Five cables and an air hose pass through the hollow shaft of a robot's forearm reducer. The shaft spins around them at up to 6,000 rpm, and this part keeps them off it.

Positions are from the reducer's output face:

- The shaft's bore is 19 mm. The shaft is 24 mm across and stands 1 mm over the face; its bore ends 55.5 mm behind the face, in a pulley.
- A motor plate follows, with its rear face 68 mm behind. The lines must be guarded past its edges.
- The forearm is bolted to the output face. It has a recess 33 mm across and 3.55 mm deep, then a 28 mm hole.
- A steel ring 1.5 mm thick, with a 26 mm bore, lies on the output face in that recess.
- The bundle is about 13 mm across. It twists up to 170 deg each way and slides a little.
- The part stays with the forearm, and may creep round in it. There is no room for screws.
- One an arm, 400 a year.

Between a 13 mm bundle and a 19 mm spinning bore there are 3 mm a side to share out. I make the tube 17 mm outside, which leaves 1 mm of air to the shaft, and 14.5 mm inside. The wall is 1.25 mm.

Acetal suits both jobs: the lines slide on it easily, and if the tube ever touches the shaft it doesn't score it. It is turned from bar in two chuckings.

A flange 2 mm thick and 32.9 mm across holds it. Ring and flange fill 3.5 mm of the 3.55 mm recess, so bolting the forearm on shuts the flange in with 0.05 mm of play and no screws. That holds only for a ring of true size: it is cut from sheet, which can be 0.1 mm over, and the flange would then keep the forearm off the output face. So each batch of rings must be measured, and the flanges turned to bring ring and flange together to between 3.4 and 3.5 mm. The tube ends 71 mm behind the output face, 3 mm past the motor plate. The mouth at the flange has a 1.5 mm radius, where the lines leave, twist and slide. At the rear mouth the tube turns round the lines too, and the edge of a mere 0.3 mm chamfer would chafe them, so the bore's edge there is rounded to 0.8 mm. With the 0.3 mm chamfer outside, that takes 1.1 mm of the 1.25 mm wall. The model below has a flange 2 mm thick whatever the ring measures.

The part in build123d (millimetres):

```python
"""J4 cable tube. z = 0 is the flange's underside, which lies on the steel ring, 1.5 mm in front of the reducer's output face; z points into the forearm."""

import math
from collections import namedtuple
from build123d import *

LEAD_IN = 0.5
X, Y, Z = Vector(1, 0, 0), Vector(0, 1, 0), Vector(0, 0, 1)
Hollow = namedtuple("Hollow", "size ratio od flange pcd m body depth out_z length bore shaft out out_pcd in_d in_pcd in_m grams")
HOLLOW_17 = Hollow(17, 80, 84, 7, 74, 3, 64, 28.5, 20, 55.5, 19, 24, 54, 40, 32, 25.5, 3, (680, 200, 120))


def outline(corners):
    """A flat face through (x, y) corners; a third number rounds that corner or, if negative, chamfers it."""
    points, edges, ends = [Vector(*c[:2]) for c in corners], [], []
    for k, corner in enumerate(corners):
        p, r = points[k], corner[2] if len(corner) > 2 else 0
        a, b = (points[k - 1] - p).normalized(), (points[(k + 1) % len(points)] - p).normalized()
        half = math.acos(max(-1, min(1, a.dot(b)))) / 2
        leg = r / math.tan(half) if r > 0 else -r
        ends.append((p + a * leg, p + (a + b).normalized() * (r / math.sin(half) - r) if r > 0 else None, p + b * leg))
    for k, (first, middle, last) in enumerate(ends):
        if (first - ends[k - 1][2]).length > 1e-6:
            edges.append(Edge.make_line(ends[k - 1][2], first))
        if middle is not None:
            edges.append(Edge.make_three_point_arc(first, middle, last))
        elif first != last:
            edges.append(Edge.make_line(first, last))
    face = Face(Wire(edges))
    return face if face.normal_at().Z > 0 else -face


def facing(at, way):
    """The plane through a point that looks that way."""
    way = Vector(way)
    return Plane(at, x_dir=Y if abs(way.X) > 0.9 else X, z_dir=way)


def spun(profile, at=(0, 0, 0), way=Z):
    """A solid of revolution through (radius, height) corners."""
    return Solid.revolve(Plane.XZ * outline(profile), 360, Axis.Z).transform_shape(facing(at, way).reverse_transform)


NOTCH_W = 3  # width of a zero mark; this tube has none


def drill(holes):
    """Cuts holes from the piece being built."""
    tools = []
    for h in holes:
        point = h.d / 2 * math.tan(math.radians(31)) if h.kind == "blind" else 0
        thread = [(h.tap / 2, 0), (h.tap / 2, -h.thread), (h.d / 2, -h.thread)] if h.tap else [(h.d / 2, 0)]
        rest = [(h.d / 2, -h.depth)] if h.depth > h.thread else []
        tools.append(spun([(0, 0), *(thread if rest else thread[:2]), *rest, (0, -h.depth - point)], h.at, h.way))
    for kind in ("flat", "through", "blind", "reamed"):
        if some := [t for t, h in zip(tools, holes) if h.kind == kind]:
            add(some, mode=Mode.SUBTRACT)


def notch(notches):
    """Cuts zero marks from the piece being built."""
    for n in notches:
        with BuildSketch(Plane(n.at + n.way + n.out * (NOTCH_W - n.length / 2), x_dir=n.out, z_dir=n.way), mode=Mode.PRIVATE) as mark:
            SlotOverall(n.length + 2 * NOTCH_W, NOTCH_W)
        add(Solid.extrude(mark.sketch.face(), -n.way * (n.depth + 1)), mode=Mode.SUBTRACT)


def turn(profile):
    """Revolves (radius, height) corners about z, into the piece being built."""
    revolve(Plane.XZ * outline(profile), Axis.Z)


J4_SEAT = -88
J4_PLATE_X = -44
J4_PLATE_T = 4
J4_TUBE_D = 17
J4_TUBE_FLANGE = (33, 2)
J4_RING_T = 1.5  # holds the tube's flange off the reducer's turning shaft
C = -LEAD_IN  # a chamfered corner
J4_TUBE_L, J4_TUBE_BORE = J4_PLATE_X + J4_PLATE_T + 3 - J4_SEAT + HOLLOW_17.out_z + J4_RING_T, 14.5
# The bore is rounded at both mouths, as the lines twist and slide there
J4_TUBE = [(J4_TUBE_BORE / 2, -J4_TUBE_L, 0.8), (J4_TUBE_D / 2, -J4_TUBE_L, -0.3), (J4_TUBE_D / 2, 0), (J4_TUBE_FLANGE[0] / 2 - 0.05, 0),
           (J4_TUBE_FLANGE[0] / 2 - 0.05, J4_TUBE_FLANGE[1], C), (J4_TUBE_BORE / 2, J4_TUBE_FLANGE[1], 1.5)]
profile = J4_TUBE
holes = ()
notches = ()

with BuildPart() as piece:
    turn(profile)
    drill(holes)
    notch(notches)

result = piece.part
```
